Distribution point for one pole of a 24 V battery system, mounted on a tray in a closed, vibrating vehicle.

- It stands on two insulators, 20 mm high, with M5 threads 92 mm apart.
- It joins one feed and up to four outgoing leads, with lugs for M5 screws. Two outgoing lugs may share a screw; lugs on different screws, up to 16 mm wide, must not touch.
- All lugs are fitted from above; there is no access for nuts underneath.
- Current: up to 150 A, limited by a breaker.
- Length limit 118 mm, between a tray lip and rising motor leads.
- Heating should be negligible beside that of the cables.
- Needed: 40 a year.

Copper flat bar, 15 x 5 mm, is sawn to 110 mm, drilled, tapped and tumbled. That stays inside the 118 mm limit and leaves 9 mm of metal from each fixing's centre to the end.

Two 5.5 mm holes, 92 mm apart, take the insulator screws. Between them are three M5 threads at 25 mm pitch, so 16 mm lugs keep 9 mm apart. The 5 mm thickness gives one diameter of thread, which replaces the nuts that nobody could reach.

At a threaded hole 10 x 5 = 50 mm² of copper remains, so 150 A is 3 A/mm². Over the 50 mm between the outer terminals the resistance is about 0.012 mΩ, and the loss 0.26 W.

CAD program (FreeCAD, mm):

```python
"""Bus bar."""

import FreeCAD as App
import Part
from FreeCAD import Vector


def grid(xs, ys):
    return [(x, y) for y in ys for x in xs]


def both(size, middle=0):
    return (middle - size, middle + size)


CLEAR = {2.5: 2.9, 3: 3.4, 4: 4.5, 5: 5.5, 6: 6.6, 8: 9, 10: 11}
BUS_BAR = (110, 15, 5)
BUS_FEET = both(46)
BUS_TERMINALS = (-25, 0, 25)


def holes(spots, d, depth):
    return [Part.makeCylinder(d / 2, depth, Vector(x, y, 0)) for x, y in spots]


bar = Part.makeBox(*BUS_BAR, Vector(-BUS_BAR[0] / 2, -BUS_BAR[1] / 2, 0))
bar = bar.cut(holes(grid(BUS_FEET, (0,)), CLEAR[5], BUS_BAR[2]))
bar = bar.cut(holes(grid(BUS_TERMINALS, (0,)), 5, BUS_BAR[2]))

result = bar
Part.show(result)
```
